A lock's bolt is thrown by a bevel wheel with 32 teeth, module 1 and 20 degree pressure angle, and this pinion drives it at right angles with 12 teeth. The wheel is cut for a pinion with a profile shift of +0.25. Measured from the top of the gearmotor's neck, z = 0, the wheel's axis crosses the pinion's at z = 19.1, and the space over the pinion ends at z = 10.

The zinc shaft has six straight splines from z = 0.5 to 5.6, about 1 mm wide, 3.9 mm over the crests and 3.3 mm at the root where they start. A 3.24 mm pilot continues to z = 6.9, tapped M2 for a screw with a 4.6 mm head. The pinion transmits 0.1 N m at each stall, about double for an instant at the hard stop, and runs open in the lock's indoor air with little grease. 200,000 are needed a year.

Open teeth with little grease suggest acetal, which slides well and hardly swells in damp air. At the mean radius of 5.2 mm the teeth carry 100 / 5.2 = 19 N. Over a 4.6 mm face and a mean module of 0.87, with a form factor of 0.25, that is 19 MPa, so the doubled load is bearable too.

- The pitch cone follows from 12:32 and is 20.6 degrees. The teeth are shifted outward by 0.25 module, as the wheel requires, which also thickens their roots.
- The tips are trimmed to 14.2 mm at the heel, which removes sharp edges.
- The hub is 6.8 mm across and starts 0.3 mm above the neck, so it never rubs.
- The splined socket is 0.05 mm tight on flanks and crests but free at the roots, so the fit has no play in either direction.
- A 1.3 mm web closes the top, level with the shaft's pilot. The screw's head covers its edge and keeps the pinion on.
- The part fills through its centre, and the gate is drilled out to make the 3.3 mm hole.

The model, in build123d:

```python
"""Bevel pinion. Origin on the hub's lower face, 0.3 above the top of the gearmotor's neck.

Heights named ..._Z are measured from the underside of the gearmotor's case, 24 below the top of its neck.
"""

from math import acos, atan2, cos, pi, radians, sin, tan
from build123d import *

CASE_H = 23.5
EDGE_R = 0.2
WALL = 1.2
DRAFT = 0.5  # degrees
LEAD_IN = 0.3
MOAT_PAD = 0.15  # thickens the top of the gearmotor's case under the recess round its neck
CEILING_Z = CASE_H - WALL
PRESSURE_ANGLE = 20
END_FLOAT = 0.2
SHAFT_D, SHAFT_PLAY = 4, 0.06  # in the reamed bush
SPLINES, SPLINE_W, SPLINE_Z, SPLINE_TOP_Z = 6, 1, 24.5, 29.6
SPLINE_PRESS, SPLINE_ROOT_PLAY, PILOT_BORE = 0.05, 0.1, 3.3  # the bevel pinion is tight on flanks and crests
BUSH_Z = CEILING_Z - MOAT_PAD
SHOULDER_Z = BUSH_Z - END_FLOAT
BEVEL_MODULE, BEVEL_TEETH = 1, 12
MATE_TEETH = 32  # the lock's wheel
BEVEL_SHIFT, BEVEL_DEDENDUM, BEVEL_BACKLASH, BEVEL_FACE, BEVEL_D = 0.25, 1.15, 0.1, 4.6, 14.2
BEVEL_HUB_D, BEVEL_HUB_Z, BEVEL_PITCH_Z, BEVEL_TOP_Z = 6.8, 24.3, 27.1, 30.9
PITCH_CONE = atan2(BEVEL_TEETH, MATE_TEETH)
HEIGHT_BAND = 0.045


def polar(radius, angle):
    return radius * cos(angle), radius * sin(angle)


def lean(height, angle=DRAFT):
    """How far a drafted wall moves over its height."""
    return height * tan(radians(angle))


def turned(*corners):
    """The solid of revolution about z of an outline of (radius, z) corners."""
    with BuildPart(mode=Mode.PRIVATE) as solid:
        with BuildSketch(Plane.XZ):
            with BuildLine():
                Polyline(*corners, close=True)
            make_face()
        revolve(axis=Axis.Z)
    return solid.part


def core_pin(diameter, mouth, end, lead_in=0.0, draft=DRAFT):
    """A moulded hole along z from its mouth to its end, with draft and a chamfered mouth."""
    radius, way = diameter / 2, 1 if end > mouth else -1
    rim = [(radius + lead_in, mouth), (radius, mouth + way * lead_in)] if lead_in else [(radius, mouth)]
    return turned((0, mouth), *rim, (radius - lean(abs(end - mouth), draft), end), (0, end))


def involute(angle):
    return tan(angle) - angle


def half_tooth(radius, module, teeth, shift, backlash):
    """Half the angle that an involute tooth takes up at this radius."""
    pressure = radians(PRESSURE_ANGLE)
    base = module * teeth / 2 * cos(pressure)
    return (pi / 2 + 2 * shift * tan(pressure) - backlash) / teeth + involute(pressure) - involute(acos(min(base / radius, 1)))


def toothed(flank, root, teeth):
    """A gear's outline with a tooth on +x, from one flank's (radius, half angle) points and the root radius."""
    pitch = 2 * pi / teeth
    (foot, foot_angle), (tip, tip_angle) = flank[0], flank[-1]
    with BuildSketch(mode=Mode.PRIVATE) as outline:
        with BuildLine():
            for at in (k * pitch for k in range(teeth)):
                Spline(*[polar(r, at - a) for r, a in flank])
                ThreePointArc(polar(tip, at - tip_angle), polar(tip, at), polar(tip, at + tip_angle))
                Spline(*[polar(r, at + a) for r, a in reversed(flank)])
                ThreePointArc(polar(foot, at + foot_angle), polar(root, at + pitch / 2), polar(foot, at + pitch - foot_angle))
        make_face()
    return outline.sketch


def shaft_radius(z):
    """The output shaft's radius at a height above the underside; it has draft from its shoulder up."""
    return (SHAFT_D - SHAFT_PLAY) / 2 - lean(z - SHOULDER_Z)


def spline(bottom, tight=0.0, root_play=0.0):
    """The shaft's straight-sided spline from a height up to its end, drafted all over; the bevel pinion's socket is cut with the same form. Origin on the underside's level."""
    length = SPLINE_TOP_Z - bottom
    with BuildPart(mode=Mode.PRIVATE) as form:
        with BuildSketch(Plane.XY.offset(bottom), mode=Mode.PRIVATE) as rib:
            Rectangle(2 * SHAFT_D, SPLINE_W - tight + 2 * lean(length))
        with PolarLocations(0, SPLINES // 2, angular_range=180):
            add(extrude(rib.sketch, amount=length, taper=DRAFT, mode=Mode.PRIVATE))
        add(core_pin(2 * shaft_radius(bottom) - tight, bottom, SPLINE_TOP_Z), mode=Mode.INTERSECT)
        add(core_pin(PILOT_BORE - SHAFT_PLAY + root_play + 2 * lean(length), bottom, SPLINE_TOP_Z))
    return form.part


def bevel_point(height, inward=0.0):
    """(radius, z) of a point of the bevel's teeth: height above the pitch cone at the heel, moved inward along the face toward the apex."""
    pitch_r, pitch_z = BEVEL_MODULE * BEVEL_TEETH / 2, BEVEL_PITCH_Z - BEVEL_HUB_Z
    apex, shrink = pitch_z + pitch_r / tan(PITCH_CONE), 1 - inward * sin(PITCH_CONE) / pitch_r
    return (pitch_r + height * cos(PITCH_CONE)) * shrink, apex + (pitch_z + height * sin(PITCH_CONE) - apex) * shrink


def bevel_section(z):
    """The teeth cut level at z. Their form is that of the spur gear on the back cone."""
    apex = bevel_point(0, BEVEL_MODULE * BEVEL_TEETH / 2 / sin(PITCH_CONE))[1]
    spur_teeth = BEVEL_TEETH / cos(PITCH_CONE)
    spur_r, tip = BEVEL_MODULE * spur_teeth / 2, BEVEL_MODULE * (1 + BEVEL_SHIFT)
    foot = spur_r * (cos(radians(PRESSURE_ANGLE)) - 1)

    def level(height):
        r, at = bevel_point(height)
        return r * (apex - z) / (apex - at)

    heights = [foot + (tip - foot) * k / 5 for k in range(1, 6)]
    flank = [(level(h), half_tooth(spur_r + h, BEVEL_MODULE, spur_teeth, BEVEL_SHIFT, BEVEL_BACKLASH) / cos(PITCH_CONE)) for h in heights]
    flare = level(0.25 - BEVEL_DEDENDUM), flank[0][1] + 0.025  # keeps draft below the base circle
    return Pos(0, 0, z) * toothed([flare, *flank], level(-BEVEL_DEDENDUM), BEVEL_TEETH)


def level(x, z):
    """The tolerance of a level face that sets an end float."""
    return {"at": [round(x, 2), 0, round(z, 2)], "place": HEIGHT_BAND}


top, seat, hub_r = BEVEL_TOP_Z - BEVEL_HUB_Z, SPLINE_TOP_Z - BEVEL_HUB_Z, BEVEL_HUB_D / 2
back, dish = bevel_point(-BEVEL_DEDENDUM - LEAD_IN), bevel_point(-BEVEL_DEDENDUM, BEVEL_FACE)
heel, toe = bevel_point(2 * BEVEL_MODULE), bevel_point(2 * BEVEL_MODULE, BEVEL_FACE)
dish_r = dish[0] - (dish[1] - top) / tan(PITCH_CONE)
mouth_r, mouth = shaft_radius(BEVEL_HUB_Z), SPLINE_Z + EDGE_R - BEVEL_HUB_Z
with BuildPart() as pinion:
    loft([bevel_section(back[1]), bevel_section(toe[1])], ruled=True)
    add(turned((0, back[1]), back, heel, toe, (dish_r, top), (0, top)), mode=Mode.INTERSECT)
    add(core_pin(BEVEL_D + 2 * lean(heel[1], 2), 0, toe[1], draft=2), mode=Mode.INTERSECT)  # takes the sharp tips off the heel
    add(turned((0, 0), (hub_r - LEAD_IN, 0), (hub_r - lean(back[1], 1), LEAD_IN), (hub_r, back[1]), (0, back[1])))
    # Splined socket, its mouth clear of the splines' run-out, and the pilot's hole
    add(Pos(0, 0, -BEVEL_HUB_Z) * spline(BEVEL_HUB_Z, SPLINE_PRESS, SPLINE_ROOT_PLAY), mode=Mode.SUBTRACT)
    add(turned((0, 0), (mouth_r + LEAD_IN, 0), (mouth_r, mouth), (PILOT_BORE / 2, mouth + LEAD_IN), (0, mouth + LEAD_IN)), mode=Mode.SUBTRACT)
    add(core_pin(PILOT_BORE, top, seat, draft=0), mode=Mode.SUBTRACT)

result = pinion.part
```
